Above a needle arm stands a tall spring that pushes a sliding rod down. Something fixed to the arm must hold the spring's upper end.

Dimensions are from the arm's underside at its column: x along the arm, y across, z up.
- The spring's axis is x = -81, y = 0. Its top washer, 9 mm across, ends at z = 101.8 and pushes up with 7.4 N.
- A 5 mm core rises through washer and bracket, and must not rub on the bracket.
- The arm's side face is y = 7.5. From x = -76 to -55 it is solid only below z = 8, and a plug enters above z = 8.8.
- A needle head, up to 10.5 mm across, stands at (-90.5, 3), up to z = 70.
- A flag on the rod has a finger 2 mm wide at x = -81, reaching y = 9.8. It moves from z = 15 to 55.7 and must be kept from turning.
- A tube clip needs a place at x = -75.5, z = 3.7.
- 400 a year.

The needle head blocks one side and the plug the space above, so the bracket is L-shaped: a 10 mm upright beside the spring, and a low foot running away from the head to x = -54. The foot is 7.4 mm high, under the plug, and sits on solid metal.

I cut it from 2.28 mm stainless sheet and bend the top over the spring. The spring's 7.4 N acts 8.6 mm from the upright's middle, which gives only about 10 MPa beside the slot. That slot is 2.6 mm wide and guides the flag's finger with 0.3 mm on each side, with 2 mm to spare at each end.

Two screws clamp the foot, and a third hole takes the clip. Screws in clearance holes would let so tall a part lean, so two 2 mm pins, 27 mm apart, set it square. The top hole is 7 mm, 1 mm clear of the core, and is drilled after bending in one jig with the pins' holes.

The part in OpenSCAD (millimetres):

```openscad
// Spring bracket. In the arm's coordinates.

$fn = 96;
eps = 0.01;

SCREW_CLEARANCE = 2.9;  // M2.5
PIN_D = 2;  // spring pins
STRIP_T = 1.52;
FLAG_T = 0.76;
ARM_Z = 127.5;
ARM_W = 15;
ARM_H = 15;
ARM_SIDE = ARM_W / 2;
BRACKET_SCREWS_X = [-69.5, -61.5];
BRACKET_SCREWS_Z = 3.7;
BRACKET_PINS_X = [-83.5, -56.5];
AIR_CLIP_X = -75.5;  // the screw of the air line's clip, through the spring bracket
STRIPPER_X = -81;
FOOT_Z = 86;
STRIPPER_TRAVEL = ARM_Z - FOOT_Z - STRIP_T;
FINGER_W = 2;  // a flag's finger
FINGER_PLAY = 0.3;  // its play on each side in the bracket's slot
SPRING_FITTED_LENGTH = 85;
SPRING_ROD_HOLE = 7;
SPRING_WASHER = [9, 5.3, 1];  // DIN 433 M5; it seats the spring, and floats under the bracket
BRACKET_T = 2.28;
BRACKET_R = 2.4;
BRACKET_W = 10;
BRACKET_FOOT_H = 7.4;
BRACKET_TOE = -54;
SLOT_OVERRUN = 2;
BRACKET_TOP = ARM_H + FLAG_T + SPRING_FITTED_LENGTH + SPRING_WASHER[2];
LIP_Y = -5;  // the free edge of the top
LIP_R = 4;

function arc(centre, r, from, to, steps = 24) =
    [for (i = [0:steps]) let (a = from + (to - from) * i / steps)
        centre + r * [cos(a), sin(a)]];

// An XZ profile, extruded from y0 to y1.
module along_y(y0, y1) {
    translate([0, y1, 0]) rotate([90, 0, 0]) linear_extrude(y1 - y0) children();
}

// A cut through the upright.
module through_wall() {
    along_y(ARM_SIDE - eps, ARM_SIDE + BRACKET_T + eps) children();
}

// The bent sheet, with u = y and v = z.
module sheet_profile(top) {
    bend = [ARM_SIDE - BRACKET_R, top - BRACKET_R];
    polygon(concat(
        [[ARM_SIDE, -eps], [ARM_SIDE + BRACKET_T, -eps]],
        arc(bend, BRACKET_R + BRACKET_T, 0, 90),
        [[LIP_Y, top + BRACKET_T], [LIP_Y, top]],
        arc(bend, BRACKET_R, 90, 0)
    ));
}

// The upright and its foot, with u = x and v = z; it runs on above the top.
module front_outline(heel, instep, toe, top) {
    offset(r = 1) offset(delta = -1)
        offset(r = -2) offset(delta = 2)
            polygon([
                [heel, 0], [toe, 0], [toe, BRACKET_FOOT_H], [instep, BRACKET_FOOT_H],
                [instep, top + BRACKET_T + 5], [heel, top + BRACKET_T + 5]
            ]);
}

// What the rounding takes off the lip's corner on the +x side.
module lip_corner() {
    difference() {
        translate([BRACKET_W / 2 - LIP_R, LIP_Y - eps]) square(LIP_R + eps);
        translate([BRACKET_W / 2 - LIP_R, LIP_Y + LIP_R]) circle(LIP_R);
    }
}

// On the arm's far side. The foot runs from the upright to the toe; `stroke` is the flag's lowest and highest place.
module spring_bracket(rod_x, toe, top, stroke, screws, pins) {
    heel = rod_x - BRACKET_W / 2;
    instep = rod_x + BRACKET_W / 2;
    slot_w = FINGER_W + 2 * FINGER_PLAY;
    slot_low = stroke[0] - SLOT_OVERRUN;
    slot_high = stroke[1] + FLAG_T + SLOT_OVERRUN;

    difference() {
        intersection() {
            translate([heel - eps, 0, 0]) rotate([90, 0, 90])
                linear_extrude(toe - heel + 2 * eps) sheet_profile(top);
            along_y(LIP_Y - eps, ARM_SIDE + BRACKET_T + eps)
                front_outline(heel, instep, toe, top);
        }

        through_wall() hull()
            for (z = [slot_low + slot_w / 2, slot_high - slot_w / 2])
                translate([rod_x, z]) circle(d = slot_w);

        for (x = screws)
            through_wall() translate([x, BRACKET_SCREWS_Z]) circle(d = SCREW_CLEARANCE);

        // after bending, in one jig with the pins' holes
        translate([rod_x, 0, top - eps]) linear_extrude(BRACKET_T + 2 * eps) {
            circle(d = SPRING_ROD_HOLE);
            lip_corner();
            mirror([1, 0]) lip_corner();
        }

        for (x = pins)
            through_wall() translate([x, BRACKET_SCREWS_Z]) circle(d = PIN_D);
    }
}

spring_bracket(STRIPPER_X, BRACKET_TOE, BRACKET_TOP, [ARM_H, ARM_H + STRIPPER_TRAVEL],
    concat([AIR_CLIP_X], BRACKET_SCREWS_X), BRACKET_PINS_X);
```
